One bar on each side of the robot raises the carriage. It is driven at one end and pivots freely at the other.

Datum: drive shaft axis, at the bar's inner face. The shaft is 7.95 mm. A steel hub, 18 mm across and 7.5 long, sits on it inside the bar, starting about 1 mm out. A 3 mm spring pin, 22 mm long, goes through hub and shaft 5.5 mm out, and should also grip the bar. The carriage pivots 120 mm away on a 5.95 mm sleeve, which leaves 2.0 mm for the bar's thickness including end play.

A tyre starts 13.6 mm outward. A parallel bar, 21 mm deep, runs 66 mm above, and at the steepest angle, 54°, their centre lines are 39 mm apart.

The torque is 6.6 N m if one side takes everything. Twenty a year, indoors.

A channel suits both ends: its web is thin enough for the pivot sleeve, and its two flanges give the pin something to hold. It is laser cut from 1.2 mm DC01 sheet and bent, with a zinc finish. At the sleeve that leaves 0.8 mm of end play.

The channel is 21 mm high, so the hub fits between the flanges with 0.3 mm a side and the 22 mm pin reaches through both. It is 11 mm deep, 2.6 mm short of the tyre. Both flanges run straight to the full 11 mm. Edges curled inward can't be bent: each lip would be 2.7 mm wide and all curve, where a press brake needs about 5 mm to bend 1.2 mm sheet. Without lips, 6.6 N m stresses the channel to about 30 N/mm² at the shaft, which the steel bears easily.

The pin carries 6.6 N m / 19.8 mm = 333 N to each flange. On a 3 × 1.2 mm hole edge that is 93 N/mm², which the steel bears.

The bar runs on 18 mm behind the shaft and 12 mm past the pivot, 150 mm in all. The two pivot holes, 8 and 6 mm, are reamed. A row of nine 3 mm holes in the web carries nothing.

The part in build123d (millimetres):

```python
"""Lower bar."""

from build123d import *

PIN_D = 3  # spring pins ISO 8752
BAR_LENGTH = 120
BAR_W, BAR_DEPTH, SHEET_T, BEND_R = 21, 11, 1.2, 1.5
BAR_NOSE = 12
LOWER_HEEL = 18
BAR_HOLE_D, BAR_HOLES = 3, [20 + 10 * k for k in range(9)]
SLEEVE_D = 6
SHAFT_D = 8
HUB_PIN = 4.3


def cross_hole(z, d):
    """A hole along y through the part being built."""
    with Locations((0, 0, z)):
        Cylinder(d / 2, 100, rotation=(90, 0, 0), mode=Mode.SUBTRACT)


def channel(heel, holes):
    """A plain channel along x from its chassis pivot; the web's back lies on z = 0."""
    with BuildPart() as bar:
        with BuildSketch(Plane.YZ.offset(-heel)):
            with Locations((0, BAR_DEPTH)):  # a tube of twice the depth, halved, so that the flanges end straight
                RectangleRounded(BAR_W, 2 * BAR_DEPTH, BEND_R + SHEET_T)
                RectangleRounded(BAR_W - 2 * SHEET_T, 2 * (BAR_DEPTH - SHEET_T), BEND_R, mode=Mode.SUBTRACT)
                Rectangle(2 * BAR_W, 2 * BAR_DEPTH, align=(Align.CENTER, Align.MIN), mode=Mode.SUBTRACT)
        extrude(amount=heel + BAR_LENGTH + BAR_NOSE)
        for x, d in holes:
            with Locations((x, 0)):
                Hole(d / 2)
    return bar.part


with BuildPart() as bar:
    add(channel(LOWER_HEEL, [(0, SHAFT_D), (BAR_LENGTH, SLEEVE_D), *[(x, BAR_HOLE_D) for x in BAR_HOLES]]))
    cross_hole(SHEET_T + HUB_PIN, PIN_D)

result = bar.part
```
